- Joins a robot's arm tube to the steel plate that carries its tray.
- Datum: the arm tube's level axis.
- Below: steel tube, 25 outside, 2 wall, with a 10.2 hole in its crown.
- Above: the plate's underside lies 31 above the datum. The plate is 2 thick, with a 6.6 hole over the post.
- A hollow hand slides on along the arm afterwards, and passes the post by a slot 16 wide.
- Load, if a guest leans on the tray's front edge: up to 650 N down on a front post, and 380 N up on a rear one.
- The plate must come off for service.
- Damp from spills and wiping. 480 a year.

I turn the post from mild steel, because it is welded to a mild steel tube. Bare, it would rust in the damp, so post and tube are painted together after welding, with the thread plugged. A 10 mm spigot, 3 mm long, drops into the tube's hole and sets the post's place for the weld. It doesn't hold the post upright: the flat shoulder rests on the tube's crown alone, 2.1 mm clear of the tube at its sides, and with 0.2 mm of play in the hole the top can lean nearly 3 mm sideways, as the hole's sides meet only 1.4 mm of the spigot's full width. The plate's hole allows only 0.3 mm, so a jig bolted to the thread keeps the post upright while the weld fills the gap.

Above it the body is 14 mm across, which leaves 1 mm on each side in the hand's slot. It is 18.5 mm high, from the tube's crown at 12.5 mm to the plate at 31 mm.

An M6 thread runs right through, to suit the plate's 6.6 mm hole. At 380 N of pull an M6 screw sees about 19 MPa, and the body at 650 N only 5 MPa, so the slot and the thread set the sizes, not strength. A through thread is simple to tap. Both ends have 0.5 mm chamfers.

CAD program (build123d, mm):

```python
"""Tray post. z = 0 is its shoulder, on the tube's crown, 12.5 above the tube's axis.

ELBOW_Z and TRAY_Z are the heights of that axis and of the plate's top above the floor.
"""

from build123d import *

ELBOW_Z = 821
TRAY_Z = 854
TUBE_D = 25
STUD_D = 14
STUD_SPIGOT = 10
STUD_SEAT = 3
CARRIER_T = 2
CARRIER_Z = TRAY_Z - CARRIER_T


def turned(*profile):
    """The solid that a profile of diameters and heights gives about z."""
    with BuildPart() as p:
        with BuildSketch(Plane.XZ):
            Polygon(*[(d / 2, z) for d, z in profile], align=None)
        revolve(axis=Axis.Z)
    return p.part


STUD_LONG = CARRIER_Z - ELBOW_Z - TUBE_D / 2

result = turned((6, -STUD_SEAT), (STUD_SPIGOT - 1, -STUD_SEAT), (STUD_SPIGOT, 0.5 - STUD_SEAT), (STUD_SPIGOT, 0), (STUD_D, 0), (STUD_D, STUD_LONG - 0.5), (STUD_D - 1, STUD_LONG), (6, STUD_LONG))
```
